A rubber blade runs along the left side of a scrubber's brushes to keep the water in, and needs a rigid backing that also leads the water about 60 mm inward behind the brush. Use the backing's front end, its outer face and its lower edge as datum. The 330 mm brush is centred 155 mm back and 199 mm inboard. The backing swings on a pivot 365 mm back and 84 mm up, reached by a 6 mm steel plate that is welded to its inside. A spring bracket is held inside by two M6 bolts, 20 mm back, 7 and 21 mm up, and pushes down with 45 to 75 N. The blade begins 38 mm back, is clamped to the outer face by M6 screws 23 mm up, which turn into DIN 929 weld nuts on the inside, and reaches 66 mm up. Detergent spray is constant; 800 a year.

The loads are small, but the blade needs a smooth, stiff curve behind it, and the pivot's plate has to be welded on. A 3 mm strip of mild steel does both; it is laser cut flat with all its holes, rolled, welded to the plate and the blade's nuts, and only then powder coated.

It runs straight for 219 mm past the brush, with 31 mm between them, then turns in by 38 degrees on a 250 mm radius. That brings its rear end 60 mm inboard, and is gentle enough for the rubber to follow.

The strip is 66 mm high, to back the blade up to its top. The first 38 mm carries no blade, and is only 42 mm high, enough for the two bracket bolts. Three 8 mm holes, 102, 235 and 362 mm along, take the blade's screws, so both the straight and the curve are held. The weld nuts behind them have an 8 mm centring collar, which is 1.4 mm too wide for the usual 6.6 mm hole of an M6 screw; the nuts couldn't seat there.

CAD program (build123d, mm):

```python
"""Left carrier, drawn at its place in the machine: +x is outward, +y rearward, z up. The brief's datum lies at x = 364, y = 285, z = 34."""

import math
from functools import cache
from build123d import *

CUT = Mode.SUBTRACT
Z = Vector(0, 0, 1)
CLEAR = {3: 3.4, 4: 4.5, 5: 5.5, 6: 6.6, 8: 9, 10: 11}  # ISO 273 medium; tapped holes are drawn at the thread's size
SHEET = 3
DECK_GAP = 14
SPRING = (335, 305)
CARRIER = [(364, 285), (364, 590, 250), (364 - 98 * math.sin(math.radians(38)), 590 + 98 * math.cos(math.radians(38)))]
CARRIER_Z = (34, 100)
BLADE_Z = (DECK_GAP, 100)
BLADE_START, BLADE_SCREWS, FOOT_BOLTS = 38, (102, 235, 362), (41, 55)  # along the carrier; heights
NUT_HOLE = 8  # takes the centring collar of an M6 weld nut, DIN 929


def sin(a):
    return math.sin(math.radians(a))


def tan(a):
    return math.tan(math.radians(a))


def grid(us, vs):
    return [(u, v) for u in us for v in vs]


def at_x(x):
    return Plane.YZ.offset(x)


def at_z(z):
    return Plane.XY.offset(z)


def trace(corners, closed=True):
    """Lines through (u, v) corners; a third number rounds that corner."""
    edges, n, ends = [], len(corners), []
    for k, c in enumerate(corners):
        p = Vector(c[0], c[1])
        if len(c) > 2 and c[2]:
            a, b = ((Vector(*corners[(k + i) % n][:2]) - p).normalized() for i in (-1, 1))
            half = a.get_angle(b) / 2
            ends.append((p + a * (c[2] / tan(half)), p + (a + b).normalized() * (c[2] / sin(half) - c[2]), p + b * (c[2] / tan(half))))
        else:
            ends.append((p,))
    for k, end in enumerate(ends):
        if len(end) == 3:
            edges.append(Edge.make_three_point_arc(*end))
        if (closed or k < n - 1) and (end[-1] - ends[(k + 1) % n][0]).length > 1e-4:
            edges.append(Edge.make_line(end[-1], ends[(k + 1) % n][0]))
    return Wire(edges)


def outline(corners, plane=Plane.XY):
    """A closed sketch through the corners, facing the way its plane does."""
    turning = sum(a[0] * b[1] - b[0] * a[1] for a, b in zip(corners, [*corners[1:], corners[0]]))
    return plane * Face(trace(list(corners) if turning > 0 else list(corners)[::-1]))


def oblong(u, v, r=0, plane=Plane.XY):
    """A rectangle between two pairs of bounds, with rounded corners."""
    return outline([(u[0], v[0], r), (u[1], v[0], r), (u[1], v[1], r), (u[0], v[1], r)], plane)


def shifted(corners, by, closed=False):
    """The same corners moved to the left of their run; the radii follow."""
    out, n = [], len(corners)
    for k, c in enumerate(corners):
        p = Vector(c[0], c[1])
        a = (p - Vector(*corners[k - 1][:2])).normalized() if k or closed else None
        b = (Vector(*corners[(k + 1) % n][:2]) - p).normalized() if k < n - 1 or closed else a
        a = b if a is None else a
        q = p + Z.cross(a + b) * (by / (1 + a.dot(b)))
        out.append((q.X, q.Y, max(c[2] - by * math.copysign(1, a.cross(b).Z), 0)) if len(c) > 2 and c[2] else (q.X, q.Y))
    return out


def strip(path, t, plane=Plane.XY, gap=0):
    """The section of a bent sheet whose one face follows the path, gap to its left; the sheet lies further left."""
    return outline(shifted(path, gap) + shifted(path, gap + t)[::-1], plane)


def bore(d, points, plane=Plane.XY, reach=(-20, 20), mode=CUT):
    """Round holes, or with Mode.ADD posts, square to a plane."""
    add([Solid.make_cylinder(d / 2, reach[1] - reach[0], Plane(plane.from_local_coords((*p, reach[0])), z_dir=plane.z_dir)) for p in points], mode=mode)


def pierce(d, spots, depth, start=2):
    """Holes from outside: each spot is a point and the way that looks out."""
    add([Solid.make_cylinder(d / 2, depth + start, Plane(point + way * start, z_dir=-way)) for point, way in spots], mode=CUT)


def along(path, s, z=0.0):
    """The point so far along a path, and the way to the right of its run."""
    wire = trace(path, False)
    return wire.position_at(s / wire.length) + Z * z, wire.tangent_at(s / wire.length).cross(Z)


BLADE_MIDDLE = sum(BLADE_Z) / 2


def blade_screws(out=0.0):
    return [(point + way * out, way) for point, way in (along(CARRIER, s, BLADE_MIDDLE) for s in BLADE_SCREWS)]


@cache
def make_left_carrier():
    with BuildPart() as carrier:
        extrude(strip(CARRIER, SHEET, at_z(CARRIER_Z[0])), CARRIER_Z[1] - CARRIER_Z[0])
        extrude(oblong((200, CARRIER[0][1] + BLADE_START), (76, 120), 0, at_x(350)), 20, mode=CUT)
        pierce(NUT_HOLE, blade_screws(), 5)
        bore(CLEAR[6], grid([SPRING[1]], FOOT_BOLTS), at_x(CARRIER[0][0]), (-5, 1))
    return carrier.part


result = make_left_carrier()
```
